- Joins a robot arm's shoulder joint to its upper tube. 2 a year.
- Datum: centre of the joint's output face; z away from the joint, x along the tube.
- Joint: 82 mm across, with a pilot 53.9 mm across and 2.5 mm high. Twelve M3 threads lie on a 62 mm circle, the first on the x axis. Two M2 screw heads, 3.8 mm across and 2 mm high, stand on a 74.5 mm circle at 15° and 195°.
- Tube: aluminium, 28 mm across with a 1.5 mm wall. Its axis is at z = 22 and its end at x = 41.
- Load: 40 N·m of bending in use, 118 N·m if the arm is blocked.
- A cable harness moves past the rim.
- All screws must be reached with a straight driver. Weight counts. Indoors, 0 to 40 °C.

I mill it from a 7075 billet, as a thin cup that blends into a sleeve. The cup has a 3.5 mm floor and a 2.2 mm wall; a solid block would put needless weight on the arm.

The cup is open at the top, so a straight driver reaches all twelve M3 screws. It is also cut at 34°, from a 10 mm lip opposite the tube to full height round the sleeve, where the bending enters. A 10 mm radius joins cup and sleeve, and both edges of the rim are rounded to 1 mm for the passing cables: left sharp, the inner one would be 56° at the lip and could cut them. The 2.2 mm wall has room for both rounds, with 0.2 mm between them.

The sleeve holds 25 mm of tube with a 0.1 mm glue gap. At 40 N·m the bond's peak shear is about 40,000 / (π × 14² × 25) = 2.6 MPa, and 7.7 MPa when blocked. Three rivets back it up.

The floor has a 54 mm bore for the pilot, and two pockets 2.5 mm deep over the M2 heads. A chromate coat finishes it.

The model, in FreeCAD:

```python
"""Shoulder fitting. A slant-cut cup on a joint's face (z = 0), blended into the sleeve for a tube along +x."""

import math
import FreeCAD as App
import Part
from FreeCAD import Vector

M3_CLEAR = 3.4  # ISO 273 holes
M2_HEAD = 3.8  # ISO 4762 heads
EDGE = 0.3  # lead-in chamfer
RING_SCREWS = 12  # M3, on both faces of every joint
CAP_CLOCK = 30  # from the sensor holder to the first of the cap's own screws
cap_pcd, cap_screw = 74.5, 2
LINK_FLANGE = 3.5
TUBE_WALL, GLUE_GAP = 1.5, 0.1
SLEEVE_WALL, SLEEVE_L, SLEEVE_R = 1.5, 25, 10
SLANT, RIM_R = 34, 1  # cut across the open end of each fitting, and the round on both edges of its rim, which the harness passes
RIVETS, RIVET_AT, RIVET_HOLE = 3, 13, 2.5  # from the sleeve's mouth
SHOULDER_CLOCK = -15  # where the drum's sensor holder points, seen from its link
d, wall, tube, centre, lip, bore, pcd = 82, 2.2, 28, 22, 10, 54, 62  # centre: from the face to the tube's axis

X, Z = Vector(1, 0, 0), Vector(0, 0, 1)


def upright(radius, height, z):
    """A cylinder round the joint's axis, with its seam away from the sleeve."""
    return Part.makeCylinder(radius, height, Vector(0, 0, z)).rotated(Vector(0, 0, 0), Z, 180)


def polar(radius, angle):
    """A place on the joint's face."""
    a = math.radians(angle)
    return Vector(radius * math.cos(a), radius * math.sin(a), 0)


fitting_height = centre + tube / 2 + SLEEVE_WALL + 1
r, sleeve = d / 2, tube / 2 + SLEEVE_WALL

arm = Part.makeCylinder(sleeve, r + SLEEVE_L)
arm.Placement = App.Placement(Vector(0, 0, centre), App.Rotation(Vector(1, 1, 1), 120))
fitting = upright(r, 4 * centre, -centre).fuse(arm).removeSplitter()
blend = [e for e in fitting.Edges if isinstance(e.Curve, Part.BSplineCurve)]
fitting = fitting.makeFillet(SLEEVE_R, blend)

# The side view: flat below and above, and slanted across the open end
slope = math.tan(math.radians(SLANT))
far = r + SLEEVE_L + 1
side = [(-r - 1, 0), (far, 0), (far, fitting_height),
        (-r + (fitting_height - lip) / slope, fitting_height), (-r - 1, lip - slope)]
points = [Vector(x, -2 * r, z) for x, z in side]
envelope = Part.Face(Part.makePolygon(points + points[:1])).extrude(Vector(0, 4 * r, 0))
fitting = fitting.common(envelope)

# hollowed before the rim is rounded, so that its inner edge is rounded too
fitting = fitting.cut(upright(r - wall, 2 * centre, LINK_FLANGE)).removeSplitter()
ends = [face for face in fitting.Faces
        if isinstance(face.Surface, Part.Plane) and face.CenterOfMass.z > lip and face.CenterOfMass.x < r]
rim = []
for face in ends:
    for edge in face.Edges:
        if not any(edge.isSame(other) for other in rim):
            rim.append(edge)
fitting = fitting.makeFillet(RIM_R, rim)

holes = [Part.makeCylinder(bore / 2, LINK_FLANGE + 1),
         Part.makeCone(bore / 2 + EDGE, bore / 2, EDGE)]
for k in range(RING_SCREWS):
    holes.append(Part.makeCylinder(M3_CLEAR / 2, LINK_FLANGE + 1, polar(pcd / 2, 360 * k / RING_SCREWS)))
for k in range(2):  # over the heads of the cap's screws
    place = polar(cap_pcd / 2, SHOULDER_CLOCK + CAP_CLOCK + 180 * k)
    if SHOULDER_CLOCK + CAP_CLOCK:
        holes.append(Part.makeCylinder((M2_HEAD + 0.3) / 2, cap_screw + 0.5, place))
fitting = fitting.cut(holes)

mouth = Vector(r + SLEEVE_L, 0, centre)
socket = tube / 2 + GLUE_GAP
fitting = fitting.cut(Part.makeCylinder(socket, SLEEVE_L, mouth, -X))
fitting = fitting.cut(Part.makeCone(socket + EDGE, socket, EDGE, mouth, -X))
fitting = fitting.cut(Part.makeCylinder(tube / 2 - TUBE_WALL, SLEEVE_L + 8, mouth, -X))
for k in range(RIVETS):
    a = math.radians(360 * k / RIVETS)
    out = Vector(0, math.sin(a), math.cos(a))
    start = mouth - X * RIVET_AT + out * (sleeve - 2 * SLEEVE_WALL)
    fitting = fitting.cut(Part.makeCylinder(RIVET_HOLE / 2, 3 * SLEEVE_WALL, start, out))

result = fitting.removeSplitter()
Part.show(result)
```
